A flat cover closes the side of a robot's wrist and carries two gear blocks, which must slide to tension their belts. Positions are along the forearm, behind the wrist centre, and across from the forearm's axis.
- Housing face: eight M6 threads at 292, 245, 200 and 152, 42 either side; 6 mm dowels 42 out, at 268 above the axis and at 176 below it, seen from outside with the wrist centre to the right.
- Gear blocks: 60.9 wide, shafts at 245 and 160, soles 4 mm beyond the housing face. Each has three M6 threads 41 behind its shaft, at 0 and ±20.
- Each block slides ±1 mm, stays on the axis, and is adjusted and greased from outside.
- Belts pull each block forward with 691 N, up to 180 mm above its sole.
- A hose bracket shares the four front screws.
- Must seal against dust and water.

Alignment rules this part: both blocks must stay on the forearm's axis while they slide. One channel, 61 mm wide and 4 deep, guides both, and it is milled in the same set-up as the two dowel holes that place the cover on the housing.

The belts try to tip the blocks, with up to 691 N × 180 mm = 124 N m. So the cover is 14 mm S355 plate, which keeps 10 mm under the channel. Steel is about three times as stiff as aluminium at that thickness, and its threads stand repeated adjusting.

Each block hangs on three screws in slots 6.6 wide and 8.6 long, which give the ±1 mm. Beside each middle slot a tapped hole holds a cam that pushes on the screw's head; another takes a grease nipple. The outline follows the eight cover screws and rounds off at the front. Flange sealant closes the rim, and the slots once the belts are set. The cams' threads run through into the channel, so their screws go in with thread sealant.

The model, in CadQuery:

```python
"""Gear cover."""

import cadquery as cq

CLEARANCE = {3: 3.4, 5: 5.5, 6: 6.6, 8: 9, 10: 11, 12: 13.5, 16: 17.5}
CAP_HEAD = {3: (5.5, 2.5), 5: (8.5, 4), 6: (10, 5), 8: (13, 6), 10: (16, 8), 12: (18, 10), 16: (24, 14)}  # head, key
BELT_PITCH = 10
WRIST_TEETH = 20
A5_BELT, A6_BELT = 690, 520
TAKE_UP = 1
CAM_D = 24
CAM_THROW = 2
A5_CROSS, A6_CROSS = ((length - WRIST_TEETH * BELT_PITCH) / 2 for length in (A5_BELT, A6_BELT))
BLOCK_R = 30.5
BLOCK_BACK = 52.5
GEAR_COVER_T = 14
GUIDE_DEPTH = 4
FLAT_CORNER = 10

GEAR_COVER_SPOTS = [(x, z) for x in (-292, -245, -200, -152) for z in (-42, 42)]
GEAR_COVER_DOWELS = [(-268, 42), (-176, -42)]

BLOCK_SPOTS = [(-41, z) for z in (-20, 0, 20)]
GUIDE_TAIL = -A5_CROSS - BLOCK_BACK - 2 * TAKE_UP
GUIDE_END = 2 * TAKE_UP - A6_CROSS
BLOCK_SLOTS = [(u - x, v) for x in (A5_CROSS, A6_CROSS) for u, v in BLOCK_SPOTS]
CAM_SCREWS = [(BLOCK_SPOTS[1][0] + (CAP_HEAD[6][0] + CAM_D) / 2 - x, -CAM_THROW) for x in (A5_CROSS, A6_CROSS)]
GREASE_NIPPLES = [(12 - x, 0) for x in (A5_CROSS, A6_CROSS)]

# its channel keeps both blocks on the forearm's axis as they slide
guide_channel = (
    cq.Workplane("XY")
    .moveTo(GUIDE_TAIL, -BLOCK_R)
    .lineTo(GUIDE_END, -BLOCK_R)
    .threePointArc((GUIDE_END + BLOCK_R, 0), (GUIDE_END, BLOCK_R))
    .lineTo(GUIDE_TAIL, BLOCK_R)
    .close()
    .extrude(GUIDE_DEPTH)
    # guide channel's corners
    .pushPoints([(GUIDE_TAIL + FLAT_CORNER / 2, s * (BLOCK_R - FLAT_CORNER / 2)) for s in (-1, 1)])
    .circle(15 / 2)
    .extrude(GUIDE_DEPTH)
)

cover = (
    cq.Workplane("XY")
    .polyline([(-305, -52), (-149, -52), (-112.5, 0), (-149, 52), (-305, 52)])
    .close()
    .extrude(GEAR_COVER_T)
)
cover = cover.edges("|Z and (not <X) and (not >X)").fillet(10)
cover = cover.edges("|Z and >X").fillet(39)
cover = cover.edges("|Z and <X").fillet(8)

result = (
    cover.cut(guide_channel)
    # dowel holes
    .pushPoints(GEAR_COVER_DOWELS)
    .circle(6.05 / 2)
    .cutBlind(GEAR_COVER_T)
    # cam screws and grease nipples
    .pushPoints(CAM_SCREWS + GREASE_NIPPLES)
    .circle(6 / 2)
    .cutBlind(GEAR_COVER_T)
    # screws
    .pushPoints(GEAR_COVER_SPOTS)
    .circle(CLEARANCE[6] / 2)
    .cutBlind(GEAR_COVER_T)
    # slots
    .pushPoints(BLOCK_SLOTS)
    .slot2D(2 * TAKE_UP + CLEARANCE[6], CLEARANCE[6])
    .cutBlind(GEAR_COVER_T)
)
```
